The operator steers a slope mower by turning its console a little on the handle arm. This pin joins the two and carries both handles.

Heights count from the underside of the console's floor.

- Above: a 3 mm steel floor, and on it a 40 mm square steel tube with 3 mm walls. Both can be bored to suit, and the pin is fixed in them for good.
- Below: two plain bushes of 30 mm bore in the arm. Their outer flange faces are 74 mm apart and 42 mm across, and the bores have a 3.5 mm mouth radius. The upper face lies 4 mm below the floor.
- The console turns 10° each way, and must not lift out.
- Load: 250 N down on each of two grips, 365 mm behind the pin.
- Outdoors. 40 a year.

Two grips at 250 N and 365 mm bend the pin with 183 Nm, most severely just under the console. The bushes set the diameter at 30 mm, which gives 69 MPa before any notch effect. S355 has ample reserve and welds well to floor and tube.

The pin is turned from both ends. A collar of 48 mm, 4 mm thick, bears on the upper bush's flange and is welded to the floor. A fillet of 3 mm on each side of it keeps the notch mild; the bush's mouth radius leaves room for the lower one, and the floor is bored to 36.2 mm to clear the upper one, which spreads to 35.9 mm. The square tube is bored to 30 mm.

The upper end passes right through the square tube and stands 4 mm proud for a weld. The journal is 74.2 mm long, so 0.2 mm of end play remains. An M10 thread in its lower end takes a screw and washer that hold the console down.

The part in build123d (millimetres):

```python
"""Steering pin. z = 0 is the underside of the console. It carries both handles, so it runs into its collar with a fillet on each side."""

from build123d import *

X, Y, Z = Vector(1, 0, 0), Vector(0, 1, 0), Vector(0, 0, 1)
STEER_PIN = 30
STEER_SLEEVE_L = 70
STEER_BUSH = (34, 26, 42, 2)
STEER_COLLAR, PIN_COLLAR_D, PIN_FILLET, PIN_THREAD_L = 4, 48, 3, 20
FLOOR_T = 3
CROSS_BOX = 40


def at(point, z=Z, x=None):
    """A place: its origin, and the way that its z (and x) point."""
    z = Vector(z).normalized()
    x = Vector(x) if x is not None else (X if abs(z.X) < 0.9 else Y)
    return Location(Plane(origin=point, x_dir=x - z * x.dot(z), z_dir=z))


def face_through(points, radii):
    face = Face(Wire.make_polygon(points))
    for point, radius in zip(points, radii):
        if radius:
            face = face.fillet_2d(radius, [face.vertices().sort_by_distance(point)[0]])
    return face


def outline(corners, plane=Plane.XY):
    """A sketch through corners (u, v) or (u, v, radius)."""
    face = face_through([plane.from_local_coords((c[0], c[1], 0)) for c in corners], [c[2] if len(c) > 2 else 0 for c in corners])
    return face if face.normal_at().dot(plane.z_dir) > 0 else -face


def turned(profile, place=Location(), mode=Mode.ADD):
    """A profile of (radius, z) or (radius, z, corner radius), revolved about the z of a place."""
    plane = Plane(place * Location(Plane.XZ))
    revolve(outline(profile, plane), Axis(plane.origin, plane.y_dir), mode=mode)


def drill(starts, way, d, depth):
    """Holes from each start, along a way."""
    add([Solid.make_cylinder(d / 2, depth, Plane(at(start, way))) for start in starts], mode=Mode.SUBTRACT)


STEER_JOURNAL = STEER_SLEEVE_L + 2 * STEER_BUSH[3] + 0.2

r, end, top = STEER_PIN / 2, -STEER_COLLAR - STEER_JOURNAL, FLOOR_T + CROSS_BOX + 4
with BuildPart() as part:
    turned([(0, end), (r - 0.5, end), (r - 0.02, end + 0.5), (r - 0.02, -STEER_COLLAR, PIN_FILLET), (PIN_COLLAR_D / 2, -STEER_COLLAR), (PIN_COLLAR_D / 2, 0), (r - 0.05, 0, PIN_FILLET),
            (r - 0.05, top - 1), (r - 1, top), (0, top)])
    drill([(0, 0, end)], Z, 10, PIN_THREAD_L)

result = part.part
```
